We need 600 hubs a year to join a gearmotor's shaft to a robot's 140 mm drive wheel. Distances run outboard from the inner face of the arm that holds the bearings.

- Motor shaft: 12 mm, ending at 26, with a 4 x 4 x 16 key centred at 16. The motor's pilot ends at 2.9.
- Bearings: two 20 x 32 x 7, at 7 to 14 and 18 to 25. The hub must be held both ways in their inner rings and pass a 28 mm hole from 25 to 28.
- Wheel: its 6 mm web starts at 36, with a 22 mm centre hole and four 5.5 mm holes on a 38 mm circle.
- Peak torque 6 N m. Worst wheel load 265 N, acting at 49.
- Indoors; wheels are changed in service.

The hub, not the motor's shaft, should carry the wheel's load, so it runs in the bearings itself and takes only torque through the key.

C45 steel suits the thin wall at the keyway's corners: 1.9 mm under the bearing seat and 1.4 mm under the circlip groove. At 6 N m the key pushes with 6 / 0.006 = 1,000 N on about 12 x 1.5 mm, or 56 MPa. The wheel's load bends the 20 mm seat by 265 x 27.5 mm = 7.3 N m at the middle of the outer bearing, about 12 MPa.

Seat and bore are turned in one chucking, so the hub runs true to the motor. The pilot and the flange's outer face are then turned with the seat held in a collet, so the wheel runs true as well. A 23.6 mm shoulder meets the outer bearing, and a circlip in a 19 mm groove holds the inner end. The 50 mm flange is 6.5 mm thick and tapped M5 for the wheel, which centres on a 5 mm long pilot. The keyway is broached right through, and the steel is blackened.

The model, in CadQuery:

```python
"""Wheel hub."""

import math
import cadquery as cq

LEAD = 0.4  # lead-in chamfer of seats and spigots
TIGHT = 0.01


def circle_of(d, count, start=0):
    """Evenly spaced places on a circle of diameter d."""
    return [(d / 2 * math.cos(a), d / 2 * math.sin(a)) for a in (math.radians(start + 360 * k / count) for k in range(count))]


WHEEL_WEB = 6
WHEEL_BEARING = (20, 32, 7)
GEARBOX_PILOT, WHEEL_SPACER = 3, 4
WHEEL_BEARING_Z = [GEARBOX_PILOT + WHEEL_SPACER, GEARBOX_PILOT + 2 * WHEEL_SPACER + WHEEL_BEARING[2]]
WHEEL_SEAT = WHEEL_BEARING_Z[1] + WHEEL_BEARING[2]
DRIVE_SHAFT = 12
KEY = 4
HUB_Z, HUB_FLANGE_Z, HUB_FLANGE_T, HUB_D, HUB_PILOT, WHEEL_SCREWS = 3.5, 29.5, 6.5, 50, 22, circle_of(38, 4, 45)
WEB_Z = HUB_FLANGE_Z + HUB_FLANGE_T


def steps(*rows):
    """The corners of a row of diameters (d, from z, to z), each with a lead-in at its free edges."""
    points = []
    for k, (d, z0, z1) in enumerate(rows):
        r, before, after = d / 2, k and rows[k - 1][0], k + 1 < len(rows) and rows[k + 1][0]
        points += [(r - LEAD, z0), (r, z0 + LEAD)] if d > before else [(r, z0)]
        points += [(r, z1 - LEAD), (r - LEAD, z1)] if d > after else [(r, z1)]
    return points


def bore(d, z0, z1):
    """The corners of a bore, with a lead-in at both mouths."""
    r = d / 2
    return [(r + LEAD, z0), (r, z0 + LEAD), (r, z1 - LEAD), (r + LEAD, z1)]


def groove(d, z0, z1):
    return cq.Workplane("XY", origin=(0, 0, z0)).circle(d / 2 + 3).circle(d / 2).extrude(z1 - z0)


HUB_END, HUB_SHOULDER = WEB_Z + WHEEL_WEB - 1, 23.6
HUB = steps((WHEEL_BEARING[0] + TIGHT, HUB_Z, WHEEL_SEAT), (HUB_SHOULDER, WHEEL_SEAT, HUB_FLANGE_Z), (HUB_D, HUB_FLANGE_Z, WEB_Z), (HUB_PILOT - 0.05, WEB_Z, HUB_END))
HUB_BORE = bore(DRIVE_SHAFT, HUB_Z, HUB_END)
HUB_GROOVE = (19, WHEEL_BEARING_Z[0] - 1.35, WHEEL_BEARING_Z[0] - 0.05)  # DIN 471 20
KEYWAY = DRIVE_SHAFT / 2 + 1.8


def make_wheel_hub():
    keyway = cq.Workplane("XY").box(KEYWAY, KEY, 2 * HUB_END, centered=(False, True, False))
    screws = cq.Workplane("XY", origin=(0, 0, WEB_Z)).pushPoints(WHEEL_SCREWS).circle(5 / 2).extrude(-HUB_FLANGE_T)
    return (
        cq.Workplane("XZ")
        .polyline(HUB + HUB_BORE[::-1])
        .close()
        .revolve(360, (0, 0, 0), (0, 1, 0))
        .cut(groove(*HUB_GROOVE))
        .cut(keyway)
        .cut(screws)
    )


result = make_wheel_hub()
```
